- Arm of a six-rotor drone, for the rotors that turn anticlockwise; 9,000 a year.
- Datum: the tube's inner end face, z outward.
- Inner socket: 25.1 mm bore, shoulder at z = 0, mouth at z = 34, 3 mm cross rivets at z = 24.
- Outer socket, on the motor pod: 25.1 mm bore, mouth at z = 273, shoulder at z = 297, cross rivets at z = 282.
- Both sockets are bonded as well. Their rivet axes are level when the pod sits square.
- The pod must sit turned 3° about the tube, anticlockwise seen from the outer end.
- Thrust: 23 N upward at z = 327.
- A supply pair and a signal pair run inside.
- Low mass matters more than stiffness. The maker cannot cure laminate. Outdoors, -10 to 40 °C.

The sockets settle the outside at 25 mm and the length at 297 mm; wall and material are mine. The worst bending is at the inner socket's mouth: 23 N × 293 mm = 6.7 N m. With a 1 mm wall the section modulus is 435 mm³, so the stress is 15 MPa, low for rolled phenolic laminate. The tube weighs about 31 g, where aluminium of the same size weighs 60 g. It is more flexible than aluminium, which the brief accepts. The 23 mm bore leaves ample room for the wires.

It is bought as rolled tube, sawn and drilled. The 3.1 mm rivet holes go through both walls from the sides, near the neutral axis of the thrust bending, so they cost little strength.

The outer pair is drilled 3° round from the inner pair. That sets the rotor's lean, so the pod itself needs no left and right version.

The model, in CadQuery:

```python
"""Arm tube CCW."""

import cadquery as cq

ROOT_SEAT = 18
ROOT_RIVET = 42
TUBE_D, TUBE_WALL, ARM_REACH, ROTOR_CANT = 25, 1, 345, 3
NECK_SEAT = -30
NECK_RIVET = -45
TUBE_LENGTH = ARM_REACH + NECK_SEAT - ROOT_SEAT
TUBE_RIVETS = (ROOT_RIVET - ROOT_SEAT, ARM_REACH + NECK_RIVET - ROOT_SEAT)
RIVET_HOLE = 3.1


def ring(outside, bore, height):
    return cq.Workplane("XY").circle(outside / 2).circle(bore / 2).extrude(height)


def cross_hole(d, x=0, z=0, length=60):
    """A round hole along y."""
    return cq.Workplane("XZ", origin=(x, 0, z)).circle(d / 2).extrude(length / 2, both=True)


hand = 1

tube = ring(TUBE_D, TUBE_D - 2 * TUBE_WALL, TUBE_LENGTH)
for z, cant in zip(TUBE_RIVETS, (0, hand * ROTOR_CANT)):
    tube = tube.cut(cross_hole(RIVET_HOLE, z=z).rotate((0, 0, 0), (0, 0, 1), cant))

result = tube
```
